Behind a servo motor's housing sits the part that carries the rear bearing and the encoder. Datum: housing joint, z rearward; 0° is opposite the connector.

- Housing: bore 48 mm; M3 threads at radius 28.3, at 30, 120, 240, 330°. Outside 54.5 mm square; corners cut back to 18 mm from both centre lines, which lets the mounting screws pass; faces at 90 and 270° each with two valleys, 7.75 mm either side of the middle, down to 24.9 mm from the 0–180° centre line before a 3 mm rounding.
- Bearing: 22 mm outside, z −11.5 to −4.5, 64 N radial. It slides but must not creep. Shim and 80 N spring behind it, to z −2.5.
- Winding: ahead of z −9.5, outside a 29 mm bore.
- Cover: meets z 6, bore 47 mm; M3 screws at radius 20, at 45, 135, 225, 315°, ending at z 3.8.
- Encoder: ears on z 10.5, M3 at radius 20, at 90 and 270°; body 30 mm across, down to z 6.2.
- Header: 4.7 × 11.7 mm, passes at radius 14.8 to 19.6, 0°. Sensor plug passes at 180°.
- Earth lug: M3.

Both joints dust-tight; 12,000 yearly.

A floor, a bearing hub, two spigots and six screw posts in one piece call for a die casting, here in A380. The front spigot and bearing seat are turned in one chucking, so the bearing runs true to the housing's bore.

The seat is 22.01 mm, which lets the ring slide under the spring. An O-ring groove in its middle stops creep. The hub is about 27.7 mm outside where it enters the winding's 29 mm bore, which leaves 0.6 mm all round.

The plate between the joints is 6 mm thick. Both spigots are 0.03 mm smaller than their bores and carry O-rings. Behind the floor, posts of 5.6 mm along the chamber's wall take the cover and encoder screws and leave the middle free for the encoder. Two windows, 14.4 mm wide, pass the header and sensor plug. A boss under the floor gives the earth screw its thread length.

CAD program (CadQuery, mm):

```python
"""Rear bell."""

import math
import cadquery as cq

STOCK = 0.6  # on cast faces that are machined
LEAD = 0.5  # lead-in chamfers
M3, M3_PITCH, M3_CLEAR = 3, 0.5, 3.4
M3_CORE = M3 - M3_PITCH
BELL_SCREW_R, BELL_SCREW_ANGLES = 28.3, (30, 120, 240, 330)
INNER_SCREW_R = 20  # encoder and cover screws
COVER_SCREW_ANGLES, ENCODER_SCREW_ANGLES = (45, 135, 225, 315), (90, 270)
EARTH_R = 17.2
EARTH_ANGLE = 292.5
GROOVE_W = 1.5
GROOVE_DEPTH = 0.8
GROOVE_LAND = 1.4
SPIGOT_L, SPIGOT_PLAY = 4.5, 0.03
FLANGE_T = 9
REAR_BEARING, REAR_BEARING_AT = (8, 22, 7, 4), 68.5
REAR_BEARING_END = REAR_BEARING_AT + REAR_BEARING[2]
REAR_SEAT_D = REAR_BEARING[1] + 0.01
SHIM_T = 0.2
SPRING_H = 1.8
BODY_W, BODY_L = 54.5, 71
FLAT_HALF, CHANNEL = 17, 18
RIB_MID, VALLEY_AT, VALLEY_FLOOR, RIB_OUTER = 4, 7.75, 24.9, 11.5
STATOR_BORE = 48
BELL_AT = FLANGE_T + BODY_L
PLATE_T, PLATE_PROUD, PLATE_DRAFT = 6, 0.2, 1.5
COVER_AT = BELL_AT + PLATE_T
ENCODER_AT = COVER_AT + SPIGOT_L
HUB_AT, HUB_D, HUB_ROOT_D, SPRING_LIP_D, SPRING_LIP_T = REAR_BEARING_AT - LEAD, 27.4, 28.4, 17, 2
SPRING_SEAT = REAR_BEARING_END + SHIM_T + SPRING_H
FLOOR_AT = SPRING_SEAT + SPRING_LIP_T
FLOOR_T, RING_ID, CHAMBER_D, POST_W, CHAMBER_DRAFT, EARTH_BOSS_H = 2.8, 44, 43, 5.6, 2, 3.2
WINDOW_IN, WINDOW_OUT, WINDOW_W = 14.5, 20.85, 14.4  # one for the header, one for the thermistor's plug
POST_THREAD, POST_DRILL = 7.7, 9.1
COVER_BORE = 47


def polar(r, angle):
    return r * math.cos(math.radians(angle)), r * math.sin(math.radians(angle))


def circle_of(r, angles):
    return [polar(r, a) for a in angles]


def slope(angle):
    return math.tan(math.radians(angle))


BELL_SCREWS = circle_of(BELL_SCREW_R, BELL_SCREW_ANGLES)
COVER_SCREWS = circle_of(INNER_SCREW_R, COVER_SCREW_ANGLES)
ENCODER_SCREWS = circle_of(INNER_SCREW_R, ENCODER_SCREW_ANGLES)
EARTH_SCREW = polar(EARTH_R, EARTH_ANGLE)


def outline(corners):
    """A polygon of (x, y) or (x, y, radius) corners."""
    points = [c[:2] for c in corners]
    sketch = cq.Sketch().polygon(points + points[:1])
    for x, y, radius in (c for c in corners if len(c) > 2):
        sketch = sketch.reset().vertices(cq.selectors.NearestToPointSelector((x, y, 0))).fillet(radius)
    return sketch.reset()


def turned(corners):
    """An outline of (radius, z) corners, revolved about z."""
    return cq.Workplane("XZ").placeSketch(outline(corners)).revolve(360, (0, 0), (0, 1))


def section(points):
    """Half a section of (diameter, z) or (diameter, z, radius) corners, revolved about z."""
    return turned([(d / 2, *rest) for d, *rest in points])


def band(inside, outside, z0, z1):
    return section([(inside, z0), (outside, z0), (outside, z1), (inside, z1)])


def mirrored(corners):
    """Corners on one side of x, and their images on the other."""
    return corners + [(x, -y, *rest) for x, y, *rest in reversed(corners) if y]


def tapped_hole(thread, drill):
    """An M3 hole from z = 0 downward, with a broken mouth and the drill's point."""
    return section([(0, 0), (M3 + 0.4, 0), (M3, -0.2), (M3, -thread), (M3_CORE, -thread), (M3_CORE, -drill),
                    (0, -drill - M3_CORE / 2 * slope(20))])


def seal_groove(d, z):
    """An O-ring groove in a spigot, from z onward."""
    return band(d - 2 * GROOVE_DEPTH, d + 1, z, z + GROOVE_W)


def body_corners(grow=0):
    half = BODY_W / 2 + grow
    quarter = [(half, FLAT_HALF + grow, 1.5), (CHANNEL + grow, CHANNEL + grow, 3), (FLAT_HALF + grow, half, 1.5),
               (RIB_OUTER, half, 1.5), (VALLEY_AT, VALLEY_FLOOR + grow, 3), (RIB_MID, half, 1.5)]
    return mirrored(quarter + [(-x, y, r) for x, y, r in reversed(quarter)])


BELL_SPIGOT_D, COVER_SPIGOT_D = STATOR_BORE - SPIGOT_PLAY, COVER_BORE - SPIGOT_PLAY
HUB_Z, SPRING_Z, FLOOR_Z, ENCODER_Z = HUB_AT - BELL_AT, SPRING_SEAT - BELL_AT, FLOOR_AT - BELL_AT, ENCODER_AT - BELL_AT
BELL_GROOVE_Z, COVER_GROOVE_Z = -GROOVE_LAND - GROOVE_W, PLATE_T + GROOVE_LAND
CREEP_GROOVE_Z, CREEP_GROOVE_D = REAR_BEARING_AT + (REAR_BEARING[2] - GROOVE_W) / 2 - BELL_AT, REAR_BEARING[1] + 2 * GROOVE_DEPTH
BELL_REACH = 68
BELL_FRONT = [(BELL_SPIGOT_D - 2 * LEAD, -SPIGOT_L), (BELL_SPIGOT_D, LEAD - SPIGOT_L), (BELL_SPIGOT_D, 0), (BELL_REACH, 0)]
BELL_REAR = [(COVER_SPIGOT_D - 2 * LEAD, ENCODER_Z), (COVER_SPIGOT_D, ENCODER_Z - LEAD), (COVER_SPIGOT_D, PLATE_T), (BELL_REACH, PLATE_T)]
REAR_SEAT = [(REAR_BEARING[1] + 2 * LEAD, HUB_Z), (REAR_SEAT_D, HUB_Z + LEAD), (REAR_SEAT_D, SPRING_Z), (SPRING_LIP_D, SPRING_Z), (SPRING_LIP_D, FLOOR_Z)]
BELL_FACED_D = RING_ID - 1  # the spigot's end is faced in to here
EARTH_THREAD = FLOOR_T + EARTH_BOSS_H + 1.5  # right through


def bell_chamber():
    """The room under the encoder; six posts along its wall take the screws."""
    top = ENCODER_Z + STOCK
    plans = []
    for z in (top, FLOOR_Z):
        lean = (top - z) * slope(CHAMBER_DRAFT)
        wall = CHAMBER_D / 2 - lean
        plan = (
            cq.Sketch()
            .circle(wall)
            .push(COVER_SCREWS + ENCODER_SCREWS)
            .circle(POST_W / 2 + lean, mode="s")
            .reset()
            .clean()
            .vertices()
            .filter(lambda v: math.hypot(v.X, v.Y) > wall - 0.01 and abs(v.Y) > 1)
            .fillet(1.6 - lean)
            .reset()
        )
        plans.append(plan.moved(cq.Location(cq.Vector(0, 0, z))))
    return cq.Workplane("XY").placeSketch(*plans).loft(ruled=True).faces("<Z").edges().fillet(0.7)


def window():
    """Narrowest in the middle of the floor, where the die's halves meet."""
    plan = (
        cq.Sketch()
        .circle(WINDOW_OUT)
        .push([(WINDOW_IN + WINDOW_OUT / 2, 0)])
        .rect(WINDOW_OUT, WINDOW_W, mode="i")
        .reset()
        .clean()
        .vertices()
        .filter(lambda v: abs(v.Y) > 1)
        .fillet(1)
        .reset()
    )
    return (
        cq.Workplane("XY", origin=(0, 0, FLOOR_Z - FLOOR_T / 2))
        .placeSketch(plan)
        .extrude(FLOOR_T / 2 + 1, both=True, taper=-3)
    )


def bell_casting():
    """As it leaves the die, which parts at the plate's front face."""
    front, back, rim, top, nose, under = -STOCK, PLATE_T + STOCK, -SPIGOT_L - STOCK, ENCODER_Z + STOCK, HUB_Z - STOCK, FLOOR_Z - FLOOR_T
    plate = (
        cq.Workplane("XY")
        .placeSketch(*[outline(body_corners(PLATE_PROUD - z * slope(PLATE_DRAFT))).moved(cq.Location(cq.Vector(0, 0, z)))
                       for z in (front, back)])
        .loft(ruled=True)
    )
    ring, spigot = STATOR_BORE / 2 + STOCK, COVER_BORE / 2 + STOCK
    core = turned([(0, nose), (HUB_D / 2, nose), (HUB_ROOT_D / 2, under, 0.8), (RING_ID / 2 - 0.2, under, 0.6), (RING_ID / 2, rim), (ring - 0.2, rim), (ring, front, 0.6), (ring + 0.9, front),
                   (spigot + 0.9, back), (spigot, back, 0.6), (spigot - 0.2, top), (0, top)])
    # Boss of the earth screw, tied to the hub
    boss_d = 2 * M3 + 0.4
    boss = (
        cq.Workplane("XY", origin=(*polar(EARTH_R - POST_W / 2, EARTH_ANGLE), under))
        .slot2D(POST_W + boss_d, boss_d, EARTH_ANGLE)
        .extrude(-EARTH_BOSS_H, taper=3)
    )
    way = window()
    # Cored bearing seat
    seat = section([(0, nose), (REAR_BEARING[1] - 0.6, nose), (REAR_BEARING[1] - 1.6, SPRING_Z - STOCK, 0.8), (SPRING_LIP_D - 0.8, SPRING_Z - STOCK), (SPRING_LIP_D - 1.2, FLOOR_Z), (0, FLOOR_Z)])
    return (
        plate.union(core)
        .union(boss)
        .cut(bell_chamber())
        .cut(way)
        .cut(way.rotate((0, 0, 0), (0, 0, 1), 180))
        .cut(seat)
    )


bell = (
    bell_casting()
    .cut(section([(BELL_FACED_D, -SPIGOT_L), *BELL_FRONT, (BELL_REACH, HUB_Z - 1), (0, HUB_Z - 1), (0, HUB_Z), (BELL_FACED_D, HUB_Z)]))
    .cut(section([(0, ENCODER_Z), *BELL_REAR, (BELL_REACH, ENCODER_Z + 1), (0, ENCODER_Z + 1)]))
    .cut(section([(0, HUB_Z), *REAR_SEAT, (0, FLOOR_Z)]))
    .cut(band(SPRING_LIP_D, CREEP_GROOVE_D, CREEP_GROOVE_Z, CREEP_GROOVE_Z + GROOVE_W))
    .cut(seal_groove(STATOR_BORE, BELL_GROOVE_Z))
    .cut(seal_groove(COVER_BORE, COVER_GROOVE_Z))
    .cut(cq.Workplane("XY").pushPoints(BELL_SCREWS).circle(M3_CLEAR / 2).extrude(PLATE_T))
)
post_hole = tapped_hole(POST_THREAD, POST_DRILL)
for x, y in COVER_SCREWS + ENCODER_SCREWS:
    bell = bell.cut(post_hole.translate((x, y, ENCODER_Z)))
bell = bell.cut(tapped_hole(EARTH_THREAD, EARTH_THREAD + 1).translate((*EARTH_SCREW, FLOOR_Z)))

result = bell
```
